- Job: the beam of a linear axis. It holds two guide rods and a fixed toothed belt.
- Datum: middle of the top face; x across, z up.
- Rods: diameter 10, full length, centres at x ±25.5, z -10.5. They must be gripped, with their outer sides free for rollers of diameter 30, 14 thick, on upright axes at x ±43.5.
- Belt anchors, 30.4 wide, reach down to z -8.4 and slide lengthwise.
- The carriage passes 1.5 above the top face and at x ±32 beside the rail; above z -7 its opening slopes in to x ±27.
- End blocks: four M5 screws at each end, at (±16, -13.5) and (±11, -55). The upper ones may pull 2.8 kN each.
- Three feet hold the base at z -60 with M5 nuts for a 6 mm slot, at x ±22, at most 378.5 apart.
- Length: of two 165 mm carriages, either needs 350 mm of stroke while the other stands at its stop. The stops cover 36 mm at each end. Limit 900.
- Load: 29 kg per carriage.
- 400 a year.

A constant section with slots, channel and rod seats suits an extrusion in 6063-T6, sawn to length and anodised.

The stroke needs 72 + 330 + 350 = 752 mm; 805 mm gives 403 mm of stroke.

The seats wrap past the rods' middles. Rolled shut, their mouths are 9.2 mm wide against 10 mm rods, and a die cut to that section would not let the rods in from the side. So the rail is extruded, and drawn here, with its seats open from the rods' middles outward, 10 mm wide there and 10.2 mm at the neck. The lips are rolled shut after the rods are laid in. Each lip has a bead 1.5 mm wide and 0.25 mm high beside the mouth, for the roll to press down round the rod: its 0.38 mm² fills the 0.37 mm² between lip and rod. The neck is 55 mm wide, which leaves 1 mm to the rollers' rims, and 0.75 mm where a bead isn't pressed flat.

The channel is 31 mm wide and 9 mm deep, so an anchor has 0.3 mm at each side and 0.6 mm below.

Walls are 2.4 mm. As a plain 60 mm box that gives 306,000 mm⁴, and 286 N in the middle of the longest span bends it 0.015 mm.

The four screw ports run the whole length and are slit open to the hollow, so the die needs no separate core for each. Only their ends are tapped, 18 mm deep.

The part in CadQuery (millimetres):

```python
"""Rail as extruded, with open rod seats; its lips are rolled shut once the rods are laid in."""

import cadquery as cq

PITCH = {3: 0.5, 4: 0.7, 5: 0.8, 6: 1.0}
RAIL_L, RAIL_W, RAIL_H, RAIL_WALL = 805, 60, 60, 2.4
RAIL_TOP_W, RAIL_NECK_W, RAIL_WAIST_Z = 50, 55, -19.5
CHANNEL_W, CHANNEL_DEPTH = 31, 9
ROD_D, ROD_X, ROD_Z, ROD_LIP = 10, 25.5, -10.5, 7
SEAT_FLARE, LIP_BEAD_W, LIP_BEAD_H = 0.1, 1.5, 0.25  # the lips as extruded, before they are rolled onto the rod
SIDE_GROOVES = ((-28, 1.6, 0.5), (-44, 2.6, 0.9), (-53, 1.6, 0.5))  # height, width, depth
END_SCREWS = ((16, -13.5), (11, -55))  # screw ports, mirrored
PORT_BOSS_D, PORT_SLIT, PORT_THREAD = 9.6, 2.2, 18
SLOT_X, SLOT_W, SLOT_LIP, SLOT_ROOM_W, SLOT_DEPTH = 22, 6.2, 3, 11.2, 9.2  # slot 6
SIDES = (-1, 1)


def end_plane(end=1):
    return cq.Workplane("XZ", origin=(0, end * RAIL_L / 2, 0))


def outline(*points):
    """A closed polygon, extruded over the rail's length; a third value rounds that corner."""
    body = end_plane().polyline([p[:2] for p in points]).close().extrude(RAIL_L)
    for x, z, radius in (p for p in points if len(p) == 3):
        body = body.edges(cq.selectors.NearestToPointSelector((x, 0, z))).fillet(radius)
    return body


def half_rail():
    side, neck, base = RAIL_W / 2, RAIL_NECK_W / 2, -RAIL_H
    inner, slot_wall = side - RAIL_WALL, SLOT_X - SLOT_ROOM_W / 2 - RAIL_WALL
    slot_roof, ceiling = base + SLOT_DEPTH + RAIL_WALL, -CHANNEL_DEPTH - RAIL_WALL
    (upper_x, upper_z), (lower_x, lower_z) = END_SCREWS
    boss = PORT_BOSS_D / 2
    body = outline((0, base), (side, base, 1), (side, RAIL_WAIST_Z, 1), (neck, ROD_Z - ROD_LIP), (neck, ROD_Z + ROD_LIP),
                   (RAIL_TOP_W / 2, 0, 1.5), (CHANNEL_W / 2, 0, 0.5), (CHANNEL_W / 2, -CHANNEL_DEPTH, 0.5), (0, -CHANNEL_DEPTH))
    # the hollow with its four screw ports
    body = body.cut(
        outline((0, base + RAIL_WALL), (lower_x - boss, base + RAIL_WALL, 1), (lower_x - boss, lower_z + boss, 4),
                (slot_wall, lower_z + boss), (slot_wall + RAIL_WALL, slot_roof, 1), (inner, slot_roof, 1),
                (inner, RAIL_WAIST_Z - 1, 1), (ROD_X, upper_z - boss, 1), (upper_x - boss, upper_z - boss, 4),
                (upper_x - boss, ceiling, 1), (0, ceiling)))
    for port, opening in zip(END_SCREWS, (225, 135)):
        body = body.cut(end_plane().center(*port).circle((5 - PITCH[5]) / 2).extrude(RAIL_L))
        body = body.cut(
            end_plane().center(*port).transformed(rotate=(0, 0, opening))
            .center((boss + 1) / 2, 0).rect(boss + 1, PORT_SLIT).extrude(RAIL_L))
    body = body.cut(end_plane().center(ROD_X, ROD_Z).circle(ROD_D / 2).extrude(RAIL_L))
    body = body.cut(end_plane().center(SLOT_X, base).rect(SLOT_W, 2 * SLOT_DEPTH).extrude(RAIL_L))
    body = body.cut(
        end_plane().center(SLOT_X, base + (SLOT_LIP + SLOT_DEPTH) / 2)
        .rect(SLOT_ROOM_W, SLOT_DEPTH - SLOT_LIP).extrude(RAIL_L))
    for z, width, depth in SIDE_GROOVES:
        body = body.cut(
            cq.Workplane().box(2 * depth, RAIL_L, width).edges("|Y").fillet(0.4).translate((side, 0, z)))
    return body


def open_seat(body):
    """The rod's seat stands open, and each lip carries the bead that is rolled down round the rod."""
    neck, mouth = RAIL_NECK_W / 2, ROD_D / 2 + SEAT_FLARE
    body = body.cut(
        outline((ROD_X, ROD_Z - ROD_D / 2), (neck, ROD_Z - mouth), (neck, ROD_Z + mouth), (ROD_X, ROD_Z + ROD_D / 2)))
    for lip in SIDES:
        body = body.union(
            end_plane().center(neck + LIP_BEAD_H / 2, ROD_Z + lip * (mouth + LIP_BEAD_W / 2))
            .rect(LIP_BEAD_H, LIP_BEAD_W).extrude(RAIL_L))
    return body


rail = open_seat(half_rail())
for end in SIDES:
    rail = rail.cut(end_plane(end).pushPoints(END_SCREWS).circle(5 / 2).extrude(end * PORT_THREAD))

result = rail.mirror("YZ", union=True)
```
